Design the closure for either end of a comb busbar's housing; 400,000 are needed a year. It is pushed on by hand, also onto a hacksawn end with copper flush in it that is live in use, and comes off again, both only with the supply off. Heights are from the housing's open underside. The housing is 9.5 mm wide and 18 mm high with a top crowned to a 16 mm radius and 1.2 mm shoulders, and its side walls may spread 0.4 mm each at the bottom. Between the bars, 4.2 mm apart, runs a hollow from 2.2 to 17.3 mm high, 2.8 mm wide at top and bottom and 1.4 mm at its waist, which runs from 4.1 to 12.1 mm high. The bars' tops are at 14.5 and 16.8 mm, and the surface path between them must be 6.3 mm. A letter on the front, 3.5 mm in and up to 6.5 mm high, must stay readable. Beyond the end 3 mm is free. It must pass a 960 °C glow wire.

One moulding can serve both ends if it is symmetric, so the letter's notch is cut in both side walls. PA6 V0 suits the glow wire and fills the 0.65 mm walls in a straight-pull mould with 0.5° of draft.

The sleeve laps the housing by 7.2 mm, with 0.15 mm of gap at its mouth. A 0.35 mm chamfer inside the skirts gathers the spread walls.

An I-shaped partition plugs the hollow to the same depth. It forces the surface path between the bars up and over, 6.3 mm as drawn, with no margin. It also keeps the cap from lifting, and it stays clear of the copper, so the cap seats on a flush cut.

Seven crush ribs, each 0.15 mm tight on an unspread housing, grip the flanks, the top and the hollow's waist. Ramps 1.5 mm long start them. Where a bar spreads the side walls, by 0.15 mm each at 10.5 mm high, the two flank ribs at that height are 0.3 mm tight, so the push by hand must be tried on a sawn end with its bars in.

The nose stands out 2.5 mm. Two grooves leave three ribs on an end wall about 1 mm thick, which avoids a solid lump.

CAD program (CadQuery, mm):

```python
"""End cap. Symmetric and clear of the slots, so that one moulding fits either end, as supplied or sawn flush."""

from math import radians, tan
import cadquery as cq

STRIP = 1.5
BAR_SPACING = 5.7
CRANK_Z = 0
DEPTH = 9.5
HEIGHT = 18
CROWN_R, SHOULDER_R, EDGE_R = 16, 1.2, 0.2
WALL, WEB = 1, 0.7  # the outer walls and the divider's
LEDGE_W = 0.7
BEAD_Z = 10.5
DIVIDER_W = BAR_SPACING - STRIP
FOOT_Z = CRANK_Z + STRIP
CAP_LAP, CAP_NOSE, NOSE_R, NOSE_EDGE_R = 7.2, 2.5, 100, 0.4
CAP_WALL, CAP_END, CAP_GAP, DRAFT = 0.65, 1, 0.15, 0.5
SKIRT_LEAD, MOUTH_LEAD = 0.35, 0.25  # they gather the sprung walls and the roof
NOTCH_L, NOTCH_H, NOTCH_R = 4.5, 7.7, 0.8
NOTCH_DRAFT = 3  # the mould's halves shut along the notch
RIB_W, RIB_DRAFT, RIB_ROOT_R = 1.2, 3, 0.3
GRIP_R, GRIP_TIGHT, GRIP_LEAD, GRIP_ZS = 0.4, 0.15, 1.5, (BEAD_Z, 15)  # crush ribs
FLANGE_T = 0.7  # of the partition
PLUG_LEAD, PLUG_ANGLE = 0.5, 15  # the partition's tip finds the divider's hollow
CAP_W = DEPTH + 2 * (CAP_GAP + CAP_WALL)
NOTCH_TOP = (NOTCH_L - CAP_LAP - NOTCH_H * tan(radians(NOTCH_DRAFT)), NOTCH_H - NOTCH_L * tan(radians(NOTCH_DRAFT)))
NOTCH = [(-CAP_LAP, NOTCH_H), NOTCH_TOP, (NOTCH_L - CAP_LAP, 0)]


def outline(grow=0, below=0):
    """The profile's outside: straight flanks under a crowned roof."""
    return (
        cq.Sketch()
        .push([(0, HEIGHT - CROWN_R)])
        .circle(CROWN_R + grow)
        .reset()
        .push([(0, HEIGHT - below)])
        .rect(DEPTH + 2 * grow, 2 * HEIGHT, mode="i")
        .reset()
        .vertices(">Y")
        .fillet(SHOULDER_R + grow)
        .reset()
    )


def sleeve(grow, length, below=0):
    """The profile's outline, grown, and drafted from a cap's mouth toward its nose."""
    inset = length * tan(radians(DRAFT))
    deep = below + WALL  # spare length, which the sloping foot trims
    far = outline(grow - inset, deep).moved(cq.Location((0, 0, length)))
    prism = (
        cq.Workplane("YZ", origin=(-CAP_LAP, 0, 0))
        .placeSketch(outline(grow, deep), far)
        .loft(ruled=True)
    )
    foot = (
        cq.Workplane("XZ", origin=(-CAP_LAP, 0, -below))
        .polyline([(-length, -inset), (2 * length, 2 * inset), (2 * length, -HEIGHT), (-length, -HEIGHT)])
        .close()
        .extrude(CAP_W, both=True)
    )
    return prism.cut(foot)


def partition(inset=0):
    """An I section that spans the divider's hollow and bears under its roof."""
    low, high = FOOT_Z + WEB + CAP_GAP, HEIGHT - WEB
    wide = DIVIDER_W - 2 * (WEB + CAP_GAP)
    middle = (low + high) / 2
    side = (wide - LEDGE_W) / 2
    return (
        cq.Sketch()
        .push([(0, middle)])
        .rect(wide - 2 * inset, high - low - 2 * inset)
        .reset()
        .push([(-side, middle), (side, middle)])
        .rect(LEDGE_W + 2 * inset, high - low - 2 * FLANGE_T + 2 * inset, mode="s")
        .reset()
        .vertices("not(<X or >X)")
        .fillet(EDGE_R + inset)
        .reset()
        .vertices("<X or >X")
        .fillet(EDGE_R - inset)
        .reset()
    )


groove = (CAP_W - 3 * RIB_W) / 2
cap = sleeve(CAP_GAP + CAP_WALL, CAP_LAP + 2 * CAP_NOSE)

# The curved nose, grooved into three ribs
nose = cq.Workplane("XZ").moveTo(CAP_NOSE - NOSE_R, 0).circle(NOSE_R).extrude(CAP_W, both=True)
cap = cap.intersect(nose).faces(">X").edges().fillet(NOSE_EDGE_R)
groove_x, groove_y = (CAP_END + CAP_NOSE) / 2, (groove + RIB_W) / 2
grooves = (
    cq.Sketch()
    .push([(groove_x, -groove_y), (groove_x, groove_y)])
    .trapezoid(groove, CAP_NOSE - CAP_END, 90 - RIB_DRAFT, angle=90)
    .reset()
    .vertices("<X")
    .fillet(RIB_ROOT_R)
    .reset()
)
cap = cap.cut(cq.Workplane("XY").placeSketch(grooves).extrude(HEIGHT))
cap = cap.cut(sleeve(CAP_GAP, CAP_LAP, below=WALL))
inner_y = (CAP_W - CAP_WALL) / 2  # halfway through the side walls
mouth = cq.selectors.BoxSelector(
    (-CAP_LAP - WALL, -inner_y, -WALL),
    (-CAP_LAP + WALL, inner_y, HEIGHT + CAP_GAP + CAP_WALL / 2),
    boundingbox=True,
)
cap = cap.edges(mouth).chamfer(MOUTH_LEAD)

# The notch leaves the end pole's letter in sight
notch = (
    cq.Sketch()
    .polygon([(-CAP_LAP, 0), *reversed(NOTCH), (-CAP_LAP, 0)])
    .vertices(cq.selectors.NearestToPointSelector((*NOTCH_TOP, 0)))
    .fillet(NOTCH_R)
    .reset()
)
cap = cap.cut(cq.Workplane("XZ").placeSketch(notch).extrude(CAP_W, both=True))
skirts = cq.selectors.BoxSelector((-CAP_LAP, -inner_y, WALL), (-WALL, inner_y, NOTCH_H))
cap = cap.edges(skirts).chamfer(SKIRT_LEAD)

# The partition plugs into the divider: it parts the poles at a sawn end, and keeps the cap from lifting
plug_inset = (CAP_LAP - PLUG_LEAD) * tan(radians(DRAFT))
tip_inset = plug_inset + PLUG_LEAD * tan(radians(PLUG_ANGLE))
plug = (
    cq.Workplane("YZ")
    .placeSketch(
        partition(),
        partition(plug_inset).moved(cq.Location((0, 0, PLUG_LEAD - CAP_LAP))),
        partition(tip_inset).moved(cq.Location((0, 0, -CAP_LAP))),
    )
    .loft(ruled=True)
)
cap = cap.union(plug)

# Crush ribs grip the profile's flanks and roof and the inside of the divider; each has a ramp at the mouth
out = GRIP_R - GRIP_TIGHT
seats = [(DEPTH / 2 + out, z) for z in GRIP_ZS] + [(DIVIDER_W / 2 - LEDGE_W - WEB - out, BEAD_Z)]
seats += [(-y, z) for y, z in seats] + [(0, HEIGHT + out)]
rib = (
    cq.Workplane("XY")
    .polyline([(-CAP_LAP, 0), (GRIP_LEAD - CAP_LAP, GRIP_R), (0, GRIP_R), (0, 0)])
    .close()
    .revolve(360, (0, 0, 0), (1, 0, 0))
)
for y, z in seats:
    cap = cap.union(rib.translate((0, y, z)))

result = cap
```
